At the tail of a quadcopter, one piece has to hold the video transmitter's SMA socket, which needs a 6.5 mm hole, and the receiver's dipole, which lies across the aircraft in 2.8 mm holes well behind the body. It can use two upright 5 mm posts, 31 mm apart and 35 mm tall, which are still open at the top when it is fitted. With the posts' axes and the lower deck's face as datum, the deck ends 4 mm behind them, cut back between them to 4 mm ahead, and the transmitter's board ends 12 mm ahead. The top plate, which is screwed on the posts afterwards, reaches 10 mm behind them; a notch 12 mm wide on its centre line, which starts 6 mm ahead of the posts and is open to the rear, leaves room for an upright video aerial. It will be knocked in every rough landing and should give way without breaking; 10,000 a year.

Since it must bend in a crash and spring back, I mould it in TPU. Its stretch also does the fastening: two sleeves with 4.8 mm bores push down over the 5 mm posts and grip along 20 mm, without screws.

A bridge 2.5 mm thick joins the sleeves just ahead of the posts, well clear of the transmitter's board. From it a shelf, also 2.5 mm thick, runs back and holds the SMA socket in its 6.5 mm hole, with 3.75 mm of material round it.

Two prongs carry the dipole about 30 mm behind the sleeves. They droop by 12 degrees, taper to round ends and are slotted along their length. The aerial's holes run across the ends.

Sleeves and bridge have 1 degree of draft from a parting at 5.8 mm height, where the prongs leave the sleeves. From there the parting droops along the middle of the prongs, and the slots have the same draft from it. The dipole's holes lie across the mould's pull, so slides form them.

CAD program (CadQuery, mm):

```python
"""Antenna mount. Two sleeves that grip the tail posts, a bridge with a shelf for the video aerial's socket, and two drooping prongs for the receiver's dipole."""

import math
import cadquery as cq

END_POST_Y = 15.5
SLEEVE_D, SLEEVE_H = 8.8, 20
SLEEVE_BORE = 4.8  # stretches over the posts
MOUNT_PARTING, MOUNT_DRAFT = 5.8, 1  # the prongs leave the sleeves at this height
PRONG_L, PRONG_W, PRONG_TIP_R, PRONG_EDGE_R = 31, 6, 2.8, 2  # from the sleeve to the middle of the round end
PRONG_DROOP, PRONG_TAPER = 12, 3.5
PRONG_SLOT_AT, PRONG_SLOT = 13, (25, 2)
AERIAL_D = 2.8  # for the receiver's dipole
BRIDGE_X, BRIDGE_T, BRIDGE_H, SHELF_W, SHELF_T = -3.4, 2.5, 14, 14, 2.5
SMA_D, SMA_AT = 6.5, 5  # SMA bulkhead socket


def prong():
    """Along x: a slotted bar that tapers to a round end, with the aerial's hole across it."""
    taper, root = math.radians(PRONG_TAPER), -SLEEVE_D / 4
    x, z = PRONG_L + PRONG_TIP_R * math.sin(taper), PRONG_TIP_R * math.cos(taper)
    high = z + (x - root) * math.tan(taper)
    bar = (
        cq.Workplane("XZ")
        .moveTo(x, z)
        .lineTo(root, high)
        .lineTo(root, -high)
        .lineTo(x, -z)
        .threePointArc((PRONG_L + PRONG_TIP_R, 0), (x, z))
        .close()
        .extrude(PRONG_W / 2, both=True)
        .faces("<Y or >Y")
        .edges("not <X")
        .fillet(PRONG_EDGE_R)
    )
    droop = math.radians(PRONG_DROOP)
    pull_x, pull_z = -MOUNT_PARTING * math.sin(droop), MOUNT_PARTING * math.cos(droop)
    slots = []
    for side in (-1, 0, 1):
        growth = 2 * abs(side) * MOUNT_PARTING * math.tan(math.radians(MOUNT_DRAFT))
        slots.append(
            cq.Workplane("XY", origin=(PRONG_SLOT_AT + side * pull_x, 0, side * pull_z))
            .slot2D(*(size + growth for size in PRONG_SLOT))
            .val()
        )
    slot = cq.Workplane(obj=cq.Solid.makeLoft(slots, True))
    aerial = cq.Workplane("XZ").moveTo(PRONG_L, 0).circle(AERIAL_D / 2).extrude(PRONG_W, both=True)
    return bar.cut(slot).cut(aerial)


posts, parting = [(0, s * END_POST_Y) for s in (-1, 1)], (0, 0, MOUNT_PARTING)
radius = lambda z: SLEEVE_D / 2 - abs(z - MOUNT_PARTING) * math.tan(math.radians(MOUNT_DRAFT))
sleeve = (
    cq.Workplane("XZ")
    .polyline([(0, 0), *((radius(z), z) for z in (0, MOUNT_PARTING, SLEEVE_H)), (0, SLEEVE_H)])
    .close()
    .revolve(360, (0, 0, 0), (0, 1, 0))
)

mount = (
    cq.Workplane("XY", origin=parting)
    .moveTo(BRIDGE_X, -SHELF_W / 2)
    .lineTo(SMA_AT, -SHELF_W / 2)
    .threePointArc((SMA_AT + SHELF_W / 2, 0), (SMA_AT, SHELF_W / 2))
    .lineTo(BRIDGE_X, SHELF_W / 2)
    .close()
    .moveTo(SMA_AT, 0)
    .circle(SMA_D / 2)
    .extrude(SHELF_T)
)
for height in (0, BRIDGE_H):
    mount = mount.union(
        cq.Workplane("XY", origin=parting)
        .center(BRIDGE_X, 0)
        .slot2D(2 * END_POST_Y - BRIDGE_T, BRIDGE_T, 90)
        .extrude(height - MOUNT_PARTING, taper=MOUNT_DRAFT)
    )
drooping = prong().rotate((0, 0, 0), (0, 1, 0), PRONG_DROOP)
for x, y in posts:
    mount = mount.union(sleeve.translate((x, y, 0)))
    mount = mount.union(drooping.translate((SLEEVE_D / 2, y, MOUNT_PARTING)))
mount = mount.cut(cq.Workplane("XY").pushPoints(posts).circle(SLEEVE_BORE / 2).extrude(SLEEVE_H))

result = mount
```
